Five cables enter a robot's foot and must be gripped before they run on to the first axis, which twists them 180° each way over the next 0.7 m. They may not turn or creep in the grip, nor be cut by it. They lie side by side, 28 mm above a machined seat. From the middle, their centres and diameters are: −31 mm, 9; −20 mm, 6; −8 mm, 10; 5 mm, 6; 25 mm, 22. The seat has two M6 threads, 46 mm to each side. A 5 mm steel plate on top takes the screw heads. The box is 190 mm wide inside, dry and slightly greasy. Design the gripping piece so that one shape serves below and above the cables; a robot takes two, so 400 a year.

Two equal blocks meet on the cables' centre line, each with half-round grooves. The grooves keep the same order when a block is rolled over about its long axis, so one shape serves as bottom and top.

The block is 106 mm long, 28 mm high and 20 mm thick. The height puts the grooves at the cables' level above the seat. I mill it from 20 mm acetal plate, grooves included, with a 5 mm cutter, which fits the smallest groove of 5.5 mm, and then drill the two 6.6 mm screw holes from the back. A laser won't do: in acetal this thick its cut tapers and melts, and the fumes contain formaldehyde. Acetal is stiff enough to hold its shape under the screws, shrugs off grease and doesn't cut into a cable's jacket as a metal edge would.

Each groove is 0.5 mm smaller in diameter than its cable, so every cable is pinched when the blocks close, the thin ones too. The 20 mm length spreads that grip. Between grooves at least 4 mm of material stays, and under the largest one 17 mm, so the walls don't give way sideways. The steel plate evens out the pressure between the screws.

The part in build123d (millimetres):

```python
"""Harness jaw, drawn as the lower one: y points up from the cables' centre line, so the seat is at y = -28, and z runs along the cables."""

from collections import namedtuple
from build123d import *

def grid(xs, ys):
    return [(x, y) for x in xs for y in ys]


def right(y=0, x=0, z=0):
    return Plane((x, y, z), (1, 0, 0), (0, -1, 0)).location


Metric = namedtuple("Metric", "pitch clear head key")  # ISO 4762 class 12.9, set with a threadlocker that also seals; clearance holes ISO 273
METRIC = {3: Metric(0.5, 3.4, 5.5, 2.5), 4: Metric(0.7, 4.5, 7, 3), 5: Metric(0.8, 5.5, 8.5, 4), 6: Metric(1, 6.6, 10, 5),
          8: Metric(1.25, 9, 13, 6), 10: Metric(1.5, 11, 16, 8), 12: Metric(1.75, 13.5, 18, 10), 16: Metric(2, 18, 24, 14)}
Screws = namedtuple("Screws", "points m length grip")  # grip: from the head to the tapped face
CENTRE = [(0, 0)]
J1_WAYS = [(-6, 12, 9), (-15, 4, 6), (6, 12, 10), (16, 4, 6), (0, -9, 22)]  # each cable through J1: x, y, diameter
JAW_SIZE = (106, 28, 20)
JAW_PLATE_T = 5
JAW_PINCH = 0.5
JAW_WAYS, JAW_SCREWS = (-31, -20, -8, 5, 25), Screws(grid([0], (-46, 46)), 6, 70, 2 * JAW_SIZE[1] + JAW_PLATE_T)
CUT = Mode.SUBTRACT


def outline(points):
    """A polygon; a corner's third number is its radius."""
    if sum(a[0] * b[1] - a[1] * b[0] for a, b in zip(points, points[1:] + points[:1])) < 0:
        points = points[::-1]
    with BuildSketch() as sketch:
        Polygon(*[p[:2] for p in points], align=None)
        for p in points:
            if len(p) > 2:
                fillet(sketch.vertices().sort_by_distance((p[0], p[1], 0))[0], p[2])
    return sketch.sketch


def panel(width, height, radius=0, x=0, y=0):
    return outline([(x + i * width / 2, y + j * height / 2, *([radius] if radius else [])) for i, j in ((-1, -1), (1, -1), (1, 1), (-1, 1))])


def discs(d, points=CENTRE):
    with BuildSketch() as sketch:
        with Locations(*points):
            Circle(d / 2)
    return sketch.sketch


def pad(sketch, z0, z1, at=Pos(), mode=Mode.ADD):
    extrude(at * Pos(0, 0, min(z0, z1)) * sketch, abs(z1 - z0), dir=Plane(at).z_dir, mode=mode)


def drilled(at, points, d, depth):
    pad(discs(d, points), -depth, 0, at, CUT)


def cleared(at, screws, depth=None):
    drilled(at, screws.points, METRIC[screws.m].clear, depth or screws.grip)


JAW_BACK = right(-JAW_SIZE[1], z=JAW_SIZE[2] / 2) * Rot(0, 0, 90)


def jaw_outline():
    length, height, _ = JAW_SIZE
    with BuildSketch() as sketch:
        add(panel(length, height, y=-height / 2))
        for x, (_, _, d) in zip(JAW_WAYS, J1_WAYS):
            add(discs(d - JAW_PINCH, [(x, 0)]), mode=CUT)
    return sketch.sketch


with BuildPart() as jaw:
    pad(jaw_outline(), 0, JAW_SIZE[2])
    cleared(JAW_BACK, JAW_SCREWS)

result = jaw.part
```
